Mist leaves a hospital robot through this cap, about 1.3 m above the floor. It should go out level to all sides, with one jet straight ahead, and a little upward.

The cap sits on the flat top of a hollow head, over a 96 mm opening. The flat is about 165 across. Three M4 blind nuts lie on a 116 circle, one straight behind, the others 120 degrees on. Their heads stand 0.8 proud, and their threads run from 5.5 to 10 below the flat. The screws are M4 × 20.

Some 45 m³/h arrives by a 44 mm bore, and should leave at about 7 m/s. Hydrogen peroxide condenses on every surface. It must come off for cleaning. 200 a year.

At 7 m/s, 45 m³/h needs about 1,790 mm² of outlet, slightly more than the bore's 1,520. Three windows of 64 degrees, 6 high at a radius near 78, give about 1,570, and a 16 mm hole in the top adds 200.

One window faces ahead and the others follow at 120 degrees. The screws then fall in the middle of the solid parts between them, where their bosses do not block the mist.

Windows, bosses and a 2 mm domed shell in one piece could come from a plain two-part mould without slides, since the windows are open at the rim and nothing is undercut. At 200 a year the cap is printed in PA12 powder all the same, which saves the cost of a mould. Its life in peroxide is to be tested. The wall over each window ends in a short upright land instead of a feather edge.

The cap is 165 across and 18 high. Its bosses start 0.8 above the seat, on the nuts' heads. Counterbores leave 6 mm under each screw head, so the screw reaches 13.2 below the flat and fills the whole thread.

CAD program (FreeCAD, mm):

```python
"""Top cap. Stands on the head's flat top, which lies at z = 40; +y is ahead. The mist leaves by three windows in its edge, one of them straight ahead, and by a hole in the top."""

import math
import FreeCAD as App
import Part
from FreeCAD import Vector

DOME_H = 40
CAP_D = 165
HEAD_TOP = 58
OUTLETS, OUTLET_ANGLE, OUTLET_H = 3, 64, 6
OUTLET_BROW = 6  # the wall over each window ends so far inside the cap's rim, in an upright land of 1.3
CLEAR = {3: 3.4, 4: 4.5, 5: 5.5, 6: 6.6, 8: 9}  # clearance holes
RIVET_HEAD = 0.8
CAP_T = 2
CAP_PCD = 116
CAP_CLAMP = 6
CAP_SCREWS = [
    (CAP_PCD / 2 * math.cos(a), CAP_PCD / 2 * math.sin(a))
    for a in (math.radians(270 + k * 360 / OUTLETS) for k in range(OUTLETS))
]
Z_AXIS = Vector(0, 0, 1)


def outline(points):
    """A face in the XZ plane through (x, z) corners; a third number rounds that corner."""
    corners = [Vector(p[0], 0, p[1]) for p in points]
    runs = []
    for i, (point, corner) in enumerate(zip(points, corners)):
        if len(point) == 3:
            radius = point[2]
            a = (corners[i - 1] - corner).normalize()
            b = (corners[(i + 1) % len(corners)] - corner).normalize()
            half = a.getAngle(b) / 2
            reach = radius / math.tan(half)
            middle = corner + (a + b).normalize() * (radius / math.sin(half) - radius)
            runs.append((corner + a * reach, middle, corner + b * reach))
        else:
            runs.append((corner,))
    edges = []
    for run, following in zip(runs, runs[1:] + runs[:1]):
        if len(run) == 3:
            edges.append(Part.Arc(*run).toShape())
        edges.append(Part.LineSegment(run[-1], following[0]).toShape())
    return Part.Face(Part.Wire(edges))


def turned(profile, angle=360):
    """A profile of (radius, z) corners revolved about z."""
    return outline(profile).revolve(Vector(0, 0, 0), Z_AXIS, angle)


def inner_line(line, wall):
    """The inside of a sheet whose outside follows the line; the wall lies to its left."""
    inside = []
    ways = [(Vector(b[0], b[1], 0) - Vector(a[0], a[1], 0)).normalize() for a, b in zip(line, line[1:])]
    for point, a, b in zip(line, ways[:1] + ways, ways + ways[-1:]):
        shift = Vector(-a.y - b.y, a.x + b.x, 0) * (wall / (1 + a.dot(b)))
        radius = [r - math.copysign(wall, a.cross(b).z) for r in point[2:]]
        inside.append((max(point[0] + shift.x, 0), point[1] + shift.y, *radius))
    return inside


CAP_LINE = [(CAP_D / 2, DOME_H), (CAP_D / 2 - 7, DOME_H + OUTLET_H + 2.5, 5), (40, HEAD_TOP - 1, 200), (0, HEAD_TOP)]
CAP_SEAT = DOME_H + RIVET_HEAD + CAP_CLAMP

dome = turned(CAP_LINE + [(0, DOME_H)])
inside = inner_line(CAP_LINE, CAP_T)
hollow = turned(inside + [(0, inside[0][1])])

# screw bosses, left standing in the hollow
boss_z = DOME_H + RIVET_HEAD
bosses = [Part.makeCylinder(6, HEAD_TOP - boss_z, Vector(x, y, boss_z)) for x, y in CAP_SCREWS]
part = dome.cut(hollow.cut(bosses))

window = turned(
    [
        (CAP_D / 2 - 12, DOME_H - OUTLET_H),
        (CAP_D / 2 + 12, DOME_H - OUTLET_H),
        (CAP_D / 2 + 12, DOME_H + OUTLET_H + CAP_T),
        (CAP_D / 2 - OUTLET_BROW, DOME_H + OUTLET_H + CAP_T),
        (CAP_D / 2 - OUTLET_BROW, DOME_H + OUTLET_H),
        (CAP_D / 2 - 12, DOME_H + OUTLET_H),
    ],
    OUTLET_ANGLE,
)
cuts = [
    window.rotated(Vector(0, 0, 0), Z_AXIS, 90 + k * 360 / OUTLETS - OUTLET_ANGLE / 2)
    for k in range(OUTLETS)
]
part = part.cut(cuts)

for x, y in CAP_SCREWS:
    part = part.cut(Part.makeCylinder(CLEAR[4] / 2, HEAD_TOP - DOME_H, Vector(x, y, DOME_H)))
    part = part.cut(Part.makeCylinder(4.2, HEAD_TOP - CAP_SEAT, Vector(x, y, CAP_SEAT)))
part = part.cut(Part.makeCylinder(8, 2 * HEAD_TOP))  # top outlet

result = part.removeSplitter()
Part.show(result)
```
